On the front of a laboratory oven, a plate frames the controls and carries the temperature scale: 50 to 200 °C over 270° of knob travel, a mark for each 10 K, still legible after years of wiping with alcohol. From the oven's centre plane, along one level line, a switch sits at 14 mm left, a lamp at 15 mm right and a thermostat shaft at 65 mm right; switch and lamp have 25 x 32 mm bezels and snap into the steel panel behind, and the thermostat's two screws, with 8 mm heads, seat on that panel 14 mm above and below the shaft. The knob's skirt is 36 mm across, the panel is flat for 363 mm of width, from 29 mm below the line to 67 mm above it, and 400 plates are needed a year.

Switch and lamp must grip the steel panel at its own thickness, so the plate goes round their bezels and not under them. Its two openings are 26 x 33 mm, which leaves 0.5 mm all round and a 3 mm web between them. One upright slot, 37 x 10 mm, clears the thermostat's shaft and both screw heads, and the knob's skirt covers nearly all of it.

The plate is laser cut from 0.91 mm aluminium 5052 and painted. It is bonded on, so it has no screw holes.

Sixteen marks stand 18° apart, which makes 15 steps of 10 K. Each is 4 x 0.6 mm and starts at 20 mm radius, 2 mm outside the skirt. They are engraved 0.3 mm deep, so wiping can't remove them. The marks are all alike, so no temperature can be read from them alone. Figures therefore stand at four of them: 50, 100, 150 and 200 at the first, sixth, eleventh and sixteenth marks, clockwise from the lower left. They are 3 mm high, as deep as the marks, and centred 30 mm from the shaft's axis. The plate is 200 x 56 mm; its height leaves 4 mm above the top of the scale. The long edges are broken 0.3 mm for the hand that wipes them.

The part in CadQuery (millimetres):

```python
"""Control plate."""

import cadquery as cq

SEAM = 0.5
EDGE_BREAK = 0.3  # on the outline only; the openings stay square
LABEL_T = 0.91
LABEL_W = 200
LABEL_H = 56
SWITCH_X = -14
LAMP_X = 15
DIAL_X = 65
BEZEL = (25, 32)
SKIRT_D = 36
TICKS, TICK_R, TICK_L, TICK_W, DIAL_TURN = 16, 22, 4, 0.6, 270  # a tick for each 10 K
FIGURES = {"50": (-1, -1), "100": (-1, 1), "150": (1, 1), "200": (1, -1)}  # their ticks stand on the diagonals
FIGURE_R, DIGIT_PITCH = 30, 2.6

# Outlines of the digits, 3 high with strokes 0.5 wide; they need no font
FIVE = [
    (-1, 1.5), (1, 1.5), (1, 1), (-0.5, 1), (-0.5, 0.25), (1, 0.25),
    (1, -1.5), (-1, -1.5), (-1, -1), (0.5, -1), (0.5, -0.25), (-1, -0.25),
]
DIGITS = {
    "0": [(-1, -1.5), (1, -1.5), (1, 1.5), (-1, 1.5)],
    "1": [(-0.25, 1.5), (0.25, 1.5), (0.25, -1.5), (-0.25, -1.5), (-0.25, 1), (-0.75, 0.5), (-0.75, 1)],
    "2": [(-x, y) for x, y in FIVE],
    "5": FIVE,
}

plate = (
    cq.Workplane("XY")
    .box(LABEL_W, LABEL_H, LABEL_T, centered=(True, True, False))
    .edges("|Z")
    .fillet(3)
    .faces("<Z or >Z")
    .edges()
    .chamfer(EDGE_BREAK)
)

plate = (
    plate.faces(">Z")
    .workplane(origin=(0, 0, LABEL_T))
    .pushPoints([(SWITCH_X, 0), (LAMP_X, 0)])
    .rect(BEZEL[0] + 2 * SEAM, BEZEL[1] + 2 * SEAM)
    .cutThruAll()
    .faces(">Z")
    .workplane(origin=(DIAL_X, 0, LABEL_T))
    .slot2D(SKIRT_D + 2 * SEAM, 10, 90)
    .cutThruAll()
    .faces(">Z")
    .workplane(origin=(DIAL_X, 0, LABEL_T))
    .polarArray(TICK_R, 90 - DIAL_TURN / 2, DIAL_TURN, TICKS)
    .rect(TICK_L, TICK_W)
    .cutBlind(-0.3)
)

# Figures, as deep as the ticks
for figure, (side, level) in FIGURES.items():
    for k, digit in enumerate(figure):
        x = DIAL_X + side * FIGURE_R / 2**0.5 + (k - (len(figure) - 1) / 2) * DIGIT_PITCH
        y = level * FIGURE_R / 2**0.5
        cutter = cq.Workplane("XY", origin=(x, y, LABEL_T)).polyline(DIGITS[digit]).close()
        if digit == "0":
            cutter = cutter.rect(1, 2)  # its middle stays
        plate = plate.cut(cutter.extrude(-0.3))

result = plate
```
